Along the front and rear edges of a walking robot's torso floor runs a rail that joins the floor to the panels. Both rails should be the same piece. The datum is the rail's middle, on the floor's top face.

- Floor: M3 screws from below, 53 mm to each side.
- Front or back panel: M3 screws 47 mm to each side, 4 up.
- Left side panel: its inner face is 64.5 mm out, with an M3 screw 4 up. A loose door shuts against the right end, also at 64.5.
- An M3 countersunk screw passes down through the middle into a post under the floor. That post bends the rail with 1.6 N m.
- On the front rail stand three battery-tray spacers with 6 mm M3 studs, 12, 26 and 40 mm to the right.
- Cable slots in the floor begin 9.5 mm from the panel.
- Two are needed a year.

Screws arrive from four directions, so a solid bar that can be tapped on any face is simpler than a bent angle with nuts. I use 8 mm square 6061-T6, sawn to 129 mm. It stays 1.5 mm clear of the cable slots and gives the spacers' 6 mm studs full thread.

The panel threads go right through, so the same rail fits front and rear. The spacer threads are in both rails, and the rear one leaves them empty. Only the left end is tapped, 7 mm deep, because the door isn't screwed there. The threads that cross the bar lie at least 6 mm apart along it, which leaves 3 mm of metal between them. The blind hole in the end stops about 1 mm short of the nearest one.

The middle hole is countersunk, so the screw's head lies flush. Half the post's moment goes each way, 0.8 N m. At that hole, counting only the metal below the countersink, it gives about 26 MPa, which is low for this alloy.

The model, in CadQuery:

```python
"""Floor rail. The origin is the bar's centre, 4 mm above the floor's top face; x points to the robot's left and z up."""

import cadquery as cq

BAR = 8
M2, M25, M3 = 2, 2.5, 3
M3_CLEAR = 3.4
M3_SINK = 6.75
TAP_DRILL = {M2: 1.6, M25: 2.05, M3: 2.5}
SHOULDER_X = 57.5
RAIL_SCREW_X = 47
TORSO_SCREW = 7
SIDE_X = SHOULDER_X + TORSO_SCREW
FLOOR_SCREW_X, END_THREAD, END_DRILL = 53, 7, 8
POST_X = (-40, -26, -12)


def blind_thread(x, d, thread, drilled):
    """Tapped hole that goes along -x from the end face at x, with the drill's point."""
    core = TAP_DRILL[d] / 2
    return (
        cq.Workplane("XY", origin=(x, 0, 0))
        .polyline([(0, 0), (-drilled - 0.6 * core, 0), (-drilled, core), (-thread, core), (-thread, d / 2), (0, d / 2)])
        .close()
        .revolve(360, (0, 0, 0), (1, 0, 0))
    )


rail = (
    cq.Workplane("XY")
    .box(2 * SIDE_X, BAR, BAR)
    .faces(">Z")
    .workplane(origin=(0, 0, 0))
    .pushPoints([(x, 0) for x in (-FLOOR_SCREW_X, *POST_X, FLOOR_SCREW_X)])
    .hole(M3)
    .faces("<Y")
    .workplane(origin=(0, 0, 0))
    .pushPoints([(-RAIL_SCREW_X, 0), (RAIL_SCREW_X, 0)])
    .hole(M3)
    .faces(">Z")
    .workplane(origin=(0, 0, 0))
    .cskHole(M3_CLEAR, M3_SINK, 90)
    .cut(blind_thread(SIDE_X, M3, END_THREAD, END_DRILL))
)

result = rail
```
